The moving end of a small drag chain has to travel with a carriage. This part connects them. Distances are across from the axis's centreline, up from its underside, and along from the carriage's lower end.

- Carriage: flat side face 52 mm out, from 48.5 to 72 mm up. It has M3 threads 55 mm up, at 102 and 109 mm along.
- Chain end: 20 mm wide, centred 66 mm out. Its underside lies 68 mm up, and its M3 screws come from above at 102 and 109 mm along.
- A fixed wall below the carriage reaches 47 mm up and must not be touched.
- The chain pulls with about 10 N when the axis stops hard.
- The chain must come off without a spanner on the far side.
- 300 a year.

An upright face and a level one, 14 mm apart across, call for a single fold. I cut the bracket from 2 mm stainless steel 304 by laser and fold it with a 2 mm inside radius. It needs no coating.

The upright leg starts 50 mm up, which leaves 3 mm over the fixed wall. The shelf's top is at 68 mm and runs out to 76 mm, flush with the chain's outer side. A width of 17 mm along the travel leaves 5 mm beyond each hole centre.

Strength does not decide the thickness: 10 N at a 13 mm lever stresses the sheet to about 12 MPa. What does matter is thread, since 2 mm of sheet holds too little for M3. Two 4.2 mm holes therefore take hardened clinch nuts pressed in from below, and the chain is released from above with one key.

The part in build123d (millimetres):

```python
"""Z chain bracket."""

from collections import namedtuple
from types import SimpleNamespace as Sizes
from build123d import *

Thread = namedtuple("Thread", "pitch clearance counterbore head key")
METRIC = {2: Thread(0.4, 2.4, 4.4, 3.8, 1.5), 3: Thread(0.5, 3.4, 6, 5.5, 2.5), 4: Thread(0.7, 4.5, 8, 7, 3),
          5: Thread(0.8, 5.5, 9.5, 8.5, 4), 6: Thread(1, 6.6, 11, 10, 5), 8: Thread(1.25, 9, 14, 13, 6)}  # ISO 4762
LEAD_IN = 0.4
SLIP = 0.02
MOTOR_60 = Sizes(frame=60, length=85, flange=7, seam=62, pilot=50, circle=70, bolt=(5, 16), shaft=(14, 30), rotor=28,
                 terminal=(27, 50, 36, 12), outlet=(61, 83, 24, 12), power=((37, 27), (97, 16)), encoder=((40, 66), (89, 57)),
                 aside=4, flute=85, pads=(), notch=(7, 3), rated=1.27, peak=3.82)
MOTOR_40 = Sizes(frame=40, length=90, flange=5, seam=68, pilot=30, circle=46, bolt=(4, 12), shaft=(8, 25), rotor=18,
                 terminal=(40, 60, 24, 11), outlet=(70, 88, 22, 12), power=((25, 40), (79, 26)), encoder=((29, 75), (68, 68)),
                 aside=-1, flute=49, pads=((-1, 69, 88, 26), (1, 49, 66, 30)), notch=None, rated=0.32, peak=0.95)
SCREW_16 = Sizes(d=16, ball=3.2, drive=10, bearing=(12, 28, 8), fixed="7001", idle_bearing=(10, 26, 8), idle="6000", clip=(9.6, 1, 3.3),
                 spacer=5, locknut=(22, 19, 8), coupling=(32, 25, 8.5), clamp=(3, 10), nut=(28, 37), flange=(48, 40), circle=38,
                 nut_screw=5, nut_angles=(0, 45, 135, 180, 225, 315), bumper=(26, 18, 9), block=(40, 18), shoulder=4, foot=22,
                 block_screw=5, block_gauge=24, retainer_holes=(14.5, 13), retainer_bore=24, abutment=12.5, chin=5, front=12.5)
SCREW_12 = Sizes(d=12, ball=2.4, drive=6, bearing=(8, 22, 7), fixed="708", idle_bearing=(6, 15, 5), idle="696", clip=(5.7, 0.7, 2.7),
                 spacer=3, locknut=(16, 14, 6), coupling=(22, 22, 7), clamp=(2, 6), nut=(24, 35), flange=(40, 30), circle=32,
                 nut_screw=4, nut_angles=(30, 150, 210, 330), bumper=(22, 16, 7), block=(32, 14), shoulder=3, foot=18,
                 block_screw=4, block_gauge=18, retainer_holes=(11.5, 9.5), retainer_bore=18, abutment=7.8, chin=8.5, front=13.5)
NUT_FLANGE = 10
IDLE_BLOCK = 12
BUMPER_SUNK, BUMPER_WEB, FLOAT = 1, 2, 0.5
SHAFT_GAP = 1.5
BRAKE_BLOCK, BRAKE_LEGS = 62, 4  # width; its legs pass the bumper's load to the end cap
EG15 = Sizes(name="EGH15CA", rail=(15, 12.5), pitch=60, screw=(4, 16), sink=5.3, block=(34, 56.8, 24), steel=39.8, under=4.5,
             holes=(26, 26), tap=(4, 6), port=18.5, nipple=(5, 5.7), grams_mm=1.25, grams=150)
MGN15 = Sizes(name="MGN15C", rail=(15, 10), pitch=40, screw=(3, 10), sink=4.5, block=(32, 42.1, 16), steel=26.7, under=4,
              holes=(25, 20), tap=(3, 4), port=13, nipple=None, grams_mm=1.06, grams=59)
MGW12 = Sizes(name="MGW12H", rail=(24, 8.5), pitch=40, screw=(4, 10), sink=4.5, block=(40, 60.4, 14), steel=45.6, under=3.4,
              holes=(28, 28), tap=(3, 3.6), port=11, nipple=None, grams_mm=1.49, grams=103)
X = Sizes(name="X", length=764, cap=12, width=135, wall=10, top=48, heel=1, axis=40, motor=MOTOR_60, side=1, sense=1,
          cover=106, lip=60, eave=69, crown=74.5, ribs=(17, 12), slot=20, grooves=(9.5, 28), end_screws=((62.5, 43), (44.5, 5.5)),
          carriage=140, wing=(57, 68, 79), pose=560, sensors=(109, 602, 630),
          ahead=6, floor=12, tray_slot=8, screw=SCREW_16, guide=EG15, rails=(-39, 39), rail_seat=10, rail_span=(26, 726),
          blocks=(32, 108), block_screws=((54, 25), (54, 25)), hump=(30, 68), wing_taps=(6, (15, 125)), wing_dowel=40, nut_screws=20, grease=(6, 54.5))
Z = Sizes(name="Z", length=498, cap=12, width=102, wall=9, top=47, heel=1, axis=38, motor=MOTOR_60, side=1, sense=1,
          cover=82, lip=57, eave=65.5, crown=69, ribs=(17, 8), slot=17.5, grooves=(7.5, 24), end_screws=((46, 42), (40, 5)),
          carriage=116, wing=(43, 52, 72), pose=290, sensors=(157,),
          ahead=46, floor=8.5, tray_slot=8, screw=SCREW_16, guide=MGN15, rails=(-25.5, 25.5), rail_seat=5, rail_span=(39, 429),
          blocks=(24, 66.5), block_screws=((24, 6), (52.5, 35)), hump=(22, 64), wing_taps=(5, (30, 77)), wing_dowel=101, nut_screws=16, grease=(5, 52))
Y = Sizes(name="Y", length=390, cap=10, width=65, wall=9, top=37, heel=3, axis=38, motor=MOTOR_40, side=-1, sense=-1,
          cover=44, lip=57.5, eave=65, crown=66, ribs=(10, 4), slot=22, grooves=(), end_screws=((27.5, 30), (27.5, 6)),
          carriage=67, wing=(25, 33, 69), pose=239, sensors=(82, 268, 339), wing_taps=(5, (8, 59)), wing_dowel=33.5,
          ahead=47, floor=8.5, tray_slot=14, screw=SCREW_12, guide=MGW12, rails=(0,), rail_seat=6.5, rail_span=(13, 335),
          blocks=(18.5,), block_screws=((23.5, 6),), hump=(8, 60), nut_screws=25, grease=None)
DOWEL_FLOAT = 0.5  # a piece goes onto two dowels with a reamed hole and a slot, which has this room each way for their distance
PLATE = 15
UPRIGHT_AT = 65
ARM_PLATE, ARM_AT = (110, 96, 12), (368, 452)  # width, height, thickness; the arm's tip and centre height
COLUMN_GAP = 0.3  # the column hangs on its dowels, clear of the foot
SHEET = 2
BEND_R = 2
SMALL_LINK = Sizes(name="Small", pitch=14.3, width=20, height=12, cheek=1.1, bar=1.2, back=4, belly=4, window=None, pin=3.5, tail=21, holes=(10, 17))
Z_CHAIN = Sizes(module=Z, link=SMALL_LINK, radius=25, across=-66, floor=18, loop=1, fixed=66, tray=(28, 492), tray_edge=-80,
                count=33, moving=409)
TOOL_BRACKET = Sizes(span=(3, 20), post=55, foot=40.5, screws=(7, 16), screw_z=46)
for m in (X, Z, Y):  # stations along each screw, from the motor plate inward
    m.plate = m.length - m.cap
    m.coupling_at = m.length - m.motor.shaft[1] - SHAFT_GAP - m.screw.coupling[2]
    m.locknut_at = m.coupling_at - 0.5 - m.screw.locknut[2]
    m.retainer_at = m.locknut_at - m.screw.spacer
    m.bearings_at = m.retainer_at - 2 * m.screw.bearing[2]
    m.block_at = m.bearings_at - m.screw.shoulder
    m.legs, m.idle_width = (BRAKE_LEGS, BRAKE_BLOCK) if m is Z else (0, m.screw.block[0])
    m.idle_face = m.cap + (0 if m is Y else m.legs + IDLE_BLOCK)
    m.idle_at = m.idle_face - BUMPER_SUNK - (0 if m is Y else BUMPER_WEB) - FLOAT - m.screw.idle_bearing[2]
    m.proud = m.screw.bumper[2] - BUMPER_SUNK
    m.core = m.block_at - m.proud - m.ahead - m.pose
    m.back = m.pose - NUT_FLANGE - m.proud - m.idle_face
    m.seat = m.rail_seat + m.guide.block[2]
    m.wing_mid = (m.wing[0] + m.wing[1]) / 2
FOOT_TOP = X.wing[2] + PLATE
UPRIGHT_FACE = X.pose + UPRIGHT_AT
ARM_FACE = UPRIGHT_FACE - Z.wing[2] - ARM_PLATE[2]
X.place, X.on, X.moves = Location(), "base", "column"
Z.place, Z.on, Z.moves = Location((0, UPRIGHT_FACE, FOOT_TOP + COLUMN_GAP), (90, 0, 0)), "column", "arm"
Y.place, Y.on, Y.moves = Plane((ARM_AT[0], ARM_FACE, ARM_AT[1]), x_dir=(0, 0, 1), z_dir=(0, -1, 0)).location, "arm", "tool"
RIGHT = (1, 0, 0)
LEFT = (-1, 0, 0)
REAR = (0, 1, 0)
UP = (0, 0, 1)
HANGING = (Align.CENTER, Align.CENTER, Align.MAX)
Holes = namedtuple("Holes", "kind d way points depth through sink pointed onward slotted", defaults=(False, 0, False, 0, False))
DRILL_POINT = 0.3  # length of a 118 degree point for each mm of diameter


def mouths(holes):
    return [Plane(point, z_dir=holes.way).location for point in holes.points]


def round_holes(holes):
    return holes._replace(points=holes.points[:1]) if holes.slotted else holes


def dowel_slot(holes, offset=0):
    """The mouth of a dowel pair's slot, offset outward; the pin slips between its flanks."""
    first, second = map(Vector, holes.points)
    with BuildSketch(Plane(second, x_dir=second - first, z_dir=-Vector(holes.way)), mode=Mode.PRIVATE) as slot:
        SlotCenterToCenter(2 * DOWEL_FLOAT, holes.d + SLIP + 2 * offset)
    return slot.sketch


def cut_holes(table):
    """Cuts each pattern of a hole table into the part that is being built."""
    for h in table.values():
        d, depth = h.d, h.depth
        if h.slotted:
            extrude(dowel_slot(h), amount=depth, mode=Mode.SUBTRACT)
            extrude(dowel_slot(h, LEAD_IN), amount=LEAD_IN, taper=45, mode=Mode.SUBTRACT)
        with Locations(*mouths(round_holes(h))):
            Cylinder((METRIC[h.d].clearance if h.kind == "clear" else h.d) / 2, h.depth, align=HANGING, mode=Mode.SUBTRACT)
            if h.sink:
                Cylinder(METRIC[h.d].counterbore / 2, h.sink, align=HANGING, mode=Mode.SUBTRACT)
            if h.kind == "tap" and not h.through:
                d, depth = h.d - METRIC[h.d].pitch, h.onward or h.depth + 2 * METRIC[h.d].pitch
                Cylinder(d / 2, depth, align=HANGING, mode=Mode.SUBTRACT)
            if h.pointed:
                with Locations((0, 0, -depth)):
                    Cone(0, d / 2, DRILL_POINT * d, align=HANGING, mode=Mode.SUBTRACT)
            if h.kind in ("ream", "seat"):
                Cone(h.d / 2, h.d / 2 + LEAD_IN, LEAD_IN, align=HANGING, mode=Mode.SUBTRACT)


def block(xs, ys, zs, mode=Mode.ADD):
    """A box between two values on each axis."""
    with Locations((sum(xs) / 2, sum(ys) / 2, sum(zs) / 2)):
        Box(*(abs(b - a) for a, b in (xs, ys, zs)), mode=mode)


def run_along(section, start, end, mode=Mode.ADD):
    """Extrudes a cross-section along the module."""
    extrude(Plane.XZ.offset(-start) * section, amount=end - start, dir=REAR, mode=mode)


def folded(line):
    """Section of a folded sheet from the corners of its middle line."""
    with BuildSketch() as section:
        with BuildLine():
            FilletPolyline(*line, radius=BEND_R + SHEET / 2)
        trace(line_width=SHEET)
    return section.sketch


def end_link_points(c, pin, level):
    """Screw holes of a chain's end link in the module's frame."""
    places = [pin - c.loop * hole for hole in c.link.holes]
    return [(level, y, c.across) if c.module is Y else (c.across, y, level) for y in places]


def shelf_level(c):
    return c.floor + 2 * c.radius


def shelf_span(c):
    """Where the moving end link lies on its bracket, along the carriage."""
    pin = c.moving - c.module.pose
    return sorted((pin - c.loop * (c.link.holes[0] - 5), pin - c.loop * (c.link.holes[1] + 5)))


def bracket_line(c):
    m, t, shelf = c.module, SHEET / 2, shelf_level(c) - SHEET / 2
    if m is Y:
        return [(m.wing[1] + t, TOOL_BRACKET.foot), (m.wing[1] + t, TOOL_BRACKET.post), (shelf, TOOL_BRACKET.post), (shelf, c.across - c.link.width / 2)]
    return [(-m.wing[1] - t, m.top + 3), (-m.wing[1] - t, shelf), (c.across - c.link.width / 2, shelf)]


def bracket_holes(c):
    m, b = c.module, TOOL_BRACKET
    anchor = end_link_points(c, c.moving - m.pose, shelf_level(c))
    if m is Y:
        return {"screws": Holes("clear", 3, RIGHT, [(m.wing[1] + SHEET, y, b.screw_z) for y in b.screws], SHEET, True),
                "key ways": Holes("clear", 3, RIGHT, [(shelf_level(c), y, b.screw_z) for y in b.screws], SHEET, True),
                "anchor": Holes("drill", 4.2, RIGHT, anchor, SHEET, True)}
    return {"screws": Holes("clear", 3, LEFT, [(-m.wing[1] - SHEET, y, m.top + 8) for _, y, _ in anchor], SHEET, True),
            "anchor": Holes("drill", 4.2, UP, anchor, SHEET, True)}


c = Z_CHAIN

with BuildPart() as bracket:
    run_along(folded(bracket_line(c)), *(TOOL_BRACKET.span if c.module is Y else shelf_span(c)))
    if c.module is Y:  # its shelf steps aside, clear of the last link
        (start, end), level, edge = shelf_span(c), (shelf_level(c) - SHEET, shelf_level(c)), c.across + c.link.width / 2 + 1
        block(level, (TOOL_BRACKET.span[0], end), (c.across - c.link.width / 2, edge + 10))
        block(level, (0, start), (0, edge), Mode.SUBTRACT)
    cut_holes(bracket_holes(c))

result = bracket.part
```
